A plastic gear has to drive a 4 mm steel axle with up to 0.24 N m, and plastic can't hold that on so thin a shaft. Design the piece between them.

Everything is counted from a spring clip on the axle, 7 mm across, which is the shoulder this piece stops on. The gear's hexagon socket is 7.96 mm across flats and reaches from 5.0 to 7.8 mm, where its floor bears on this piece. The axle has a flat, 0.4 mm deep and 3.4 mm long, centred at 2.7 mm. The gear is pressed on before the piece goes on the axle, and both must come off again for service.

It turns at 46.7 rpm in both directions, in a dry room. 20,000 a year.

The socket asks for an 8 mm hexagon and the clip for a length of 7.8 mm. I keep the hexagon over the whole length: a constant section with a hole is what a powder press makes best. Sintered stainless steel is strong enough for a thread and needs no plating.

The bore is reamed to 4.03 mm, so that the gear runs true on the axle. It has a lead-in at both ends.

To hold the axle and still come off, the hub has one tapped M3 hole in a flat, 2.7 mm from the clip, where the axle's own flat lies. The wall there is 2 mm, or four threads. The screw's flat tip is 2 mm across and bears up to 1 mm off centre on the flat, so 0.24 N m loads its edge with about 240 N. That is a load for steel threads, not for plastic ones.

CAD program (OpenSCAD, mm):

```openscad
// Gear hub, along z from its end in the gear's socket; the end at the clip is z = 7.8.
//
// The Y values are places along the axle, on which the clip's face lies at 4.3.

$fn = 96;
eps = 0.01;

LEAD_IN = 0.3;
OUTPUT_Y = -0.7;
OUTPUT_SOCKET = 2.8;
AXLE_D = 4;
GEAR_HUB_AF = 8;
GEAR_HUB_L = 7.8;
GEAR_HUB_Y = OUTPUT_Y - OUTPUT_SOCKET;
HUB_BORE = AXLE_D + 0.03;
SET_SCREW_D = 3;
SET_SCREW_Y = 1.6;

module hexagon(flats) {
    circle(r = flats / 2 / cos(30), $fn = 6);
}

// A through hole with a lead-in chamfer at both ends, to be subtracted.
module bore(d, length, mouth = LEAD_IN) {
    wide = d / 2 + mouth + eps;
    rotate_extrude()
        polygon([
            [0, -eps], [wide, -eps], [d / 2, mouth],
            [d / 2, length - mouth], [wide, length + eps], [0, length + eps]
        ]);
}

module gear_hub_blank(hole) {
    difference() {
        linear_extrude(GEAR_HUB_L) hexagon(GEAR_HUB_AF);
        bore(hole, GEAR_HUB_L);
    }
}

difference() {
    gear_hub_blank(HUB_BORE);
    translate([0, 0, SET_SCREW_Y - GEAR_HUB_Y])
        rotate([-90, 0, 0])
            cylinder(d = SET_SCREW_D, h = GEAR_HUB_AF);
}
```
